- A balance beam links the two rocking axles of a four-wheeled vehicle, so that they tilt only against each other.
- Datum: the beam's pivot; x lengthwise, z up.
- Pivot: a flanged bush, 18 outside and 17 long with its 1 mm flange, is pressed in and turns on a fixed 16 mm pin. The pin leaves 17.6 for beam, bush and play.
- Links: M8 rod ends with balls 12 wide, centred at x = -190 and x = +180, both at z = 15, in the beam's middle plane. Their screws lie along x.
- Load: 1.5 kN at each link, up or down. The beam swings about ±2 degrees.
- Room: it passes through frame openings between z = -34 and z = +36.
- 200 a year, in dusty air.

Bending decides the shape. Its moment is greatest at the pivot: 1.5 kN x 190 mm = 285 N m. I set a 15 mm S235 plate on edge, 45 deep at the middle. With the 18 mm bore taken out, the lower edge sees about 75 MPa, which is low enough for a load that reverses.

Towards the ends the moment falls, so the lower edge rises and leaves 24 mm of depth round each link thread. The stress is highest where this taper ends, 110 from the pivot: 1.5 kN x 80 mm = 120 N m on 24 x 15 gives 83 MPa, still low enough. The ends stop 6 short of the ball centres, so each ball bears flat on an end face. An M8 thread 16 deep takes its screw.

The laser cuts the outline. The bush's seat is then milled, since a laser-cut hole is too rough for a press fit, and gets a 0.5 lead-in. The end threads are drilled and tapped in a jig. The bush stands 1 mm proud of the 15 mm beam, and has 0.6 mm of side play on the pin.

The model, in build123d:

```python
"""Equaliser."""

from functools import cache
from build123d import *

PIVOT_X = 5
PIVOT_D = 16
LINK_X = -175
LINK_Y = 185
LINK_Z = 209
LINK_L = 82
ROD_BALL_W = 12
EQUALISER_Y = round(LINK_Y * PIVOT_X / -LINK_X)  # its arms are in the ratio of the rockers' arms
EQUALISER_Z, EQUALISER_T, EQUALISER_END_H, EQUALISER_BOSS = 112, 15, 24, 18
PITCH = {3: 0.5, 4: 0.7, 5: 0.8, 6: 1, 8: 1.25, 10: 1.5}
HIGH = (Align.CENTER, Align.CENTER, Align.MAX)


def holes(places, d, depth):
    """Holes that go in from each place, against its z."""
    with Locations(*places):
        Cylinder(d / 2, depth, align=HIGH, mode=Mode.SUBTRACT)


def blind_threads(places, d, depth):
    holes(places, d, depth)
    holes(places, d - PITCH[d], depth + 3 * PITCH[d])


def circles(points, d):
    with Locations(*points):
        Circle(d / 2, mode=Mode.SUBTRACT)


def outline(points, r=0):
    """A polygon, with round corners if r is given."""
    with BuildSketch() as sketch:
        with BuildLine():
            FilletPolyline(*points, radius=r, close=True) if r else Polyline(*points, close=True)
        make_face()
    return sketch.sketch


LINK_FACE = LINK_Y - ROD_BALL_W / 2


@cache
def make_equaliser():
    """The beam drawn flat, with its pivot at the origin and x to the rear: y here is the brief's z (up), and z runs through the thickness."""
    eye = LINK_Z - LINK_L - EQUALISER_Z
    x0, x1, low, top = -LINK_FACE - EQUALISER_Y, LINK_FACE - EQUALISER_Y, eye - EQUALISER_END_H / 2, eye + EQUALISER_END_H / 2
    with BuildPart() as beam:
        with BuildSketch():
            add(outline([(x0, low), (-110, low), (-20, -EQUALISER_BOSS), (20, -EQUALISER_BOSS), (110, low), (x1, low), (x1, top), (x0, top)]))
            circles([(0, 0)], PIVOT_D + 2)
        extrude(amount=EQUALISER_T)
        chamfer(beam.edges().filter_by(GeomType.CIRCLE).sort_by(Axis.Z)[0], 0.5)
        blind_threads([Location(Plane((x, eye, EQUALISER_T / 2), z_dir=(x, 0, 0))) for x in (x0, x1)], 8, 16)
    return beam.part


result = make_equaliser()
```
